This coupling joins a servo motor to the pinion shaft of a robot reducer and keeps the reducer's grease out of the motor. From the motor's mounting face, the 19 mm motor shaft ends at 35 or 40 mm, a 30 × 47 × 9 ball bearing and its circlip start at 19 mm, a lip seal for a 28 mm shaft sits from 32.5 to 39.5 mm, and the pinion shaft's shoulder stands at 58 mm, with a 12 mm stub 13 mm long and a 4 mm key below it. Surrounding bores allow 43 mm from 4 to 19 mm, 32 mm from 41.5 to 44.5 mm and 22 mm beyond; a hex key reaches in at 9.5 mm height, 13.5 mm beside the axis, torque peaks at 6.9 N m, speed at 5,445 rpm, the bearing must pass over the seal's track unharmed, and 12,000 are needed a year.

I clamp the motor shaft, so it needs no key. The hub, 41 mm across and 11 mm high, has one slit along it and one across behind it, and an M5 screw in line with the key's way. At 9 kN and 0.12 friction it grips 20.5 N m, three times the peak.

The motor bore ends 41.5 mm from the motor face, clear of the longer shaft. A 2.5 mm web between it and the pinion's bore shuts the grease in. The keyway runs out into a 4.2 mm side hole, which also lets air escape when the stub is pressed home.

Outside, the diameters fall toward the pinion: a 34 mm collar, the bearing's 30 mm seat, the 28 mm seal track, a 20 mm nose. So the bearing slides over the track without touching it. The piece is turned from 42CrMo4, which lets the track alone be induction hardened. Track, seat and the pinion's bore are ground in one holding, and the motor bore is ground true to them. A flat on the hub offsets the slits and the screw's counterbore.

CAD program (CadQuery, mm):

```python
"""Input coupling, pinion end up; z = 0 is the hub's end face, 4 mm above the motor's mounting face."""

import cadquery as cq

BALL_BORE = 30
BALL_W = 9
TRACK_D = 28
BALL_SEAT = BALL_BORE + 0.005
INPUT_CLIP = (28.6, 1.6, 1.5, 3.5, 5, 2)  # DIN 471 30 x 1.5
M5 = (5, 0.8, 5.5, 9)
BREAK, LEAD_IN, SLIDE_IN = 0.3, 0.5, 0.8  # chamfers: a broken edge, a seat's lead-in, a seal's lead-in
RELIEF_W, RELIEF_DEPTH = 2, 0.5  # at each ground shoulder
STUB_D = 12
STUB_L = 13
KEY_W = 4
KEY_WAY = 1.8
MOTOR_SHAFT_D, MOTOR_BORE_L = 19, 37.5  # 80-frame servo motor, shaft 19 x 35 or 19 x 40
HUB_D, HUB_H, COLLAR_D, COLLAR_TOP, LAND_TOP, TRACK_TOP, NOSE_D, COUPLING_H = 41, 11, 34, 15, 27.2, 39.5, 20, 54
NOSE_FILLET = 0.8
TRACK_FOOT = LAND_TOP + (BALL_BORE - TRACK_D) / 2
STUB_FLOOR = COUPLING_H - STUB_L - 1
KEYWAY_L, RUN_OUT_D = 11.5, 4.2  # the keyway runs out into a side hole, which also lets the air out of the press fit
SLIT_W = 1.5
SLIT_PAST = 5
CLAMP_R = 13.5
CLAMP_SEAT = 6
CLAMP_Z = HUB_H / 2
BALANCE_R, BALANCE_H, BALANCE_ANGLE = 16.5, HUB_H + SLIT_W, 193  # a flat on the hub offsets the slits and the screw's counterbore

coupling = (
    cq.Workplane("XZ")
    .moveTo(0, 0)
    .lineTo(HUB_D / 2 - LEAD_IN, 0)
    .lineTo(HUB_D / 2, LEAD_IN)
    .lineTo(HUB_D / 2, HUB_H - BREAK)
    .lineTo(HUB_D / 2 - BREAK, HUB_H)
    .lineTo(COLLAR_D / 2, HUB_H)
    .lineTo(COLLAR_D / 2, COLLAR_TOP)
    .lineTo(BALL_SEAT / 2, COLLAR_TOP)
    .lineTo(BALL_SEAT / 2, LAND_TOP)
    .lineTo(TRACK_D / 2, TRACK_FOOT)
    .lineTo(TRACK_D / 2, TRACK_TOP - SLIDE_IN)
    .lineTo(TRACK_D / 2 - SLIDE_IN, TRACK_TOP)
    .lineTo(NOSE_D / 2 + NOSE_FILLET, TRACK_TOP)
    .tangentArcPoint((NOSE_D / 2, TRACK_TOP + NOSE_FILLET), relative=False)
    .lineTo(NOSE_D / 2, COUPLING_H - LEAD_IN)
    .lineTo(NOSE_D / 2 - LEAD_IN, COUPLING_H)
    .lineTo(0, COUPLING_H)
    .close()
    .revolve(360, (0, 0, 0), (0, 1, 0))
)

# Grinding relief at the ball bearing's shoulder, and the clip's groove
root = BALL_SEAT / 2 - RELIEF_DEPTH
relief = (
    cq.Workplane("XZ")
    .moveTo(BALL_SEAT / 2 + RELIEF_DEPTH, COLLAR_TOP + 1.4 * RELIEF_W)
    .lineTo(root, COLLAR_TOP + 0.6 * RELIEF_W)
    .lineTo(root, COLLAR_TOP + RELIEF_DEPTH)
    .tangentArcPoint((root + RELIEF_DEPTH, COLLAR_TOP), relative=False)
    .lineTo(BALL_SEAT / 2 + RELIEF_DEPTH, COLLAR_TOP)
    .close()
    .revolve(360, (0, 0, 0), (0, 1, 0))
)
groove = (
    cq.Workplane("XY", origin=(0, 0, COLLAR_TOP + BALL_W))
    .circle(HUB_D / 2)
    .circle(INPUT_CLIP[0] / 2)
    .extrude(INPUT_CLIP[1])
)
coupling = coupling.cut(relief).cut(groove)

# Bores for the motor shaft and the pinion shaft; the web between them keeps the grease in
coupling = (
    coupling
    .faces("<Z").workplane(origin=(0, 0, 0))
    .cskHole(MOTOR_SHAFT_D, MOTOR_SHAFT_D + 2 * LEAD_IN, 90, depth=MOTOR_BORE_L)
    .faces(">Z").workplane(origin=(0, 0, COUPLING_H))
    .cskHole(STUB_D, STUB_D + 2 * LEAD_IN, 90, depth=STUB_L + 1)
)
for floor in (MOTOR_BORE_L, STUB_FLOOR):
    coupling = (
        coupling.edges("%CIRCLE")
        .filter(lambda e: abs(e.Center().z - floor) < 0.01)
        .fillet(LEAD_IN)
    )

# Keyway and its run-out
keyway = cq.Workplane("XY", origin=(0, 0, COUPLING_H - KEYWAY_L)).box(
    STUB_D / 2 + KEY_WAY, KEY_W, KEYWAY_L, centered=(False, True, False)
)
run_out = (
    cq.Workplane("YZ", origin=(NOSE_D / 2, 0, COUPLING_H - KEYWAY_L))
    .circle(RUN_OUT_D / 2)
    .extrude(-NOSE_D / 2)
)
coupling = coupling.cut(keyway).cut(run_out)

# Clamp: one slit along the hub, one across the neck behind it to beyond the axis, and an M5 screw
neck_slit = cq.Workplane("XY", origin=(-SLIT_PAST, 0, HUB_H)).box(
    HUB_D, 2 * HUB_D, SLIT_W, centered=(False, True, False)
)
hub_slit = cq.Workplane("XY").box(HUB_D, SLIT_W, HUB_H, centered=(False, True, False))
clamp_plane = cq.Workplane("ZX", origin=(CLAMP_R, HUB_D / 2, CLAMP_Z))
coupling = (
    coupling.cut(neck_slit)
    .cut(hub_slit)
    .copyWorkplane(clamp_plane)
    .cboreHole(M5[2], M5[3], HUB_D / 2 - CLAMP_SEAT, depth=HUB_D / 2)
    .copyWorkplane(clamp_plane)
    .hole(M5[0], depth=HUB_D)
)

# Balancing flat
flat = (
    cq.Workplane("XY")
    .box(HUB_D, HUB_D, BALANCE_H, centered=(False, True, False))
    .translate((BALANCE_R, 0, 0))
    .rotate((0, 0, 0), (0, 0, 1), BALANCE_ANGLE)
)
coupling = coupling.cut(flat)

result = coupling
```
